Four of these locate a machine vise on a zero-point plate and hold it down, so 3,200 are needed a year. Below the vise's underside, which is the datum, the plate centres each one at the mouth of its bore with a 20 h5 fit, allows 22 mm of length and locks into a 90° V groove 13 mm across at the bottom, 11 mm down. Above it the vise offers a 16 H6 seat, 6 mm deep with a 0.7 mm chamfer, and a fixed M10 threaded pin on the same axis that ends 5.5 mm below the underside; cutting pulls on each stud with up to 2.5 kN, coolant is always present, and fitting is from below.

Location and pull are kept apart here: a 15.99 mm spigot centres the stud in its seat, and the threaded pin only draws its shoulder against the vise. The spigot is 5.5 mm long, so it cannot bottom in the 6 mm seat. Its R0.5 root fits inside the seat's chamfer.

Only the first 4 mm below the shoulder has the 20 h5 fit. The rest is 19.5 mm across and enters the plate easily, with a 1 mm chamfer at the tip.

The V groove is the weakest section, because the bore for the pin's thread passes through it. Between 13 mm and 8.5 mm there are 76 mm², so 2.5 kN gives 33 MPa. An R1.5 radius rounds the bottom of the V.

I turn it from 16MnCr5 bar, case-harden it against wear from the plate and grind the fits. An 8.1 mm hexagon socket, 7 mm deep, lets a key tighten it from below.

CAD program (FreeCAD, mm):

```python
"""Stud."""

import math
import FreeCAD as App
import Part
from FreeCAD import Vector

EDGE = 0.5
STUD_D = 20
STUD_L = 22
HEAD_D, WAIST_D, WAIST_R, STUD_EDGE = 19.5, 13, 1.5, 1
COLLAR_H = 4
SEAT_D = 16
SPIGOT_H, SPIGOT_PLAY = 5.5, 0.01
PIN_D = 10
PIN_CORE = 8.5
STUD_TAP, STUD_DRILL = 8, 12
STUD_KEY, STUD_SOCKET, STUD_PILOT = 8.1, 7, 8.2  # for an ISO 2936 key of 8


def stud_outline():
    """From the spigot's end to the head's, as (radius, z); the collar bears on z = 0."""
    spigot, collar, head, waist = (SEAT_D - SPIGOT_PLAY) / 2, STUD_D / 2, HEAD_D / 2, WAIST_D / 2
    apex = waist - WAIST_R * (math.sqrt(2) - 1)
    return [(spigot - EDGE, SPIGOT_H), (spigot, SPIGOT_H - EDGE), (spigot, 0), (collar, 0), (collar, -COLLAR_H),
            (head, -COLLAR_H - EDGE), (head, -STUD_L / 2 + head - apex), (apex, -STUD_L / 2),
            (head, -STUD_L / 2 - head + apex), (head, STUD_EDGE - STUD_L), (head - STUD_EDGE, -STUD_L)]


def corner_arc(before, corner, after, radius):
    """The arc that rounds a square corner, as its start, middle and end."""
    start = corner + (before - corner).normalize() * radius
    end = corner + (after - corner).normalize() * radius
    centre = start + end - corner
    return start, centre + (corner - centre).normalize() * radius, end


points = [Vector(r, 0, z) for r, z in stud_outline()]
seat = corner_arc(*points[1:4], EDGE)
waist = corner_arc(*points[6:9], WAIST_R)
section = Part.Wire([
    *Part.makePolygon([Vector(0, 0, SPIGOT_H), *points[:2], seat[0]]).Edges,
    Part.Arc(*seat).toShape(),
    *Part.makePolygon([seat[2], *points[3:7], waist[0]]).Edges,
    Part.Arc(*waist).toShape(),
    *Part.makePolygon([waist[2], *points[8:], Vector(0, 0, -STUD_L), Vector(0, 0, SPIGOT_H)]).Edges,
])
stud = Part.Face(section).revolve(Vector(0, 0, 0), Vector(0, 0, 1), 360)

stud = stud.cut(Part.makeCylinder(STUD_PILOT / 2, STUD_L + SPIGOT_H, Vector(0, 0, -STUD_L)))
stud = stud.cut(Part.makeCylinder(PIN_CORE / 2, SPIGOT_H + STUD_DRILL, Vector(0, 0, -STUD_DRILL)))
stud = stud.cut(Part.makeCylinder(PIN_D / 2, SPIGOT_H + STUD_TAP, Vector(0, 0, -STUD_TAP)))

key_r = STUD_KEY / 2 / math.cos(math.pi / 6)
hexagon = Part.makePolygon([Vector(key_r * math.cos(i % 6 * math.pi / 3), key_r * math.sin(i % 6 * math.pi / 3), -STUD_L)
                            for i in range(7)])
stud = stud.cut(Part.Face(hexagon).extrude(Vector(0, 0, STUD_SOCKET)))

result = stud
Part.show(result)
```
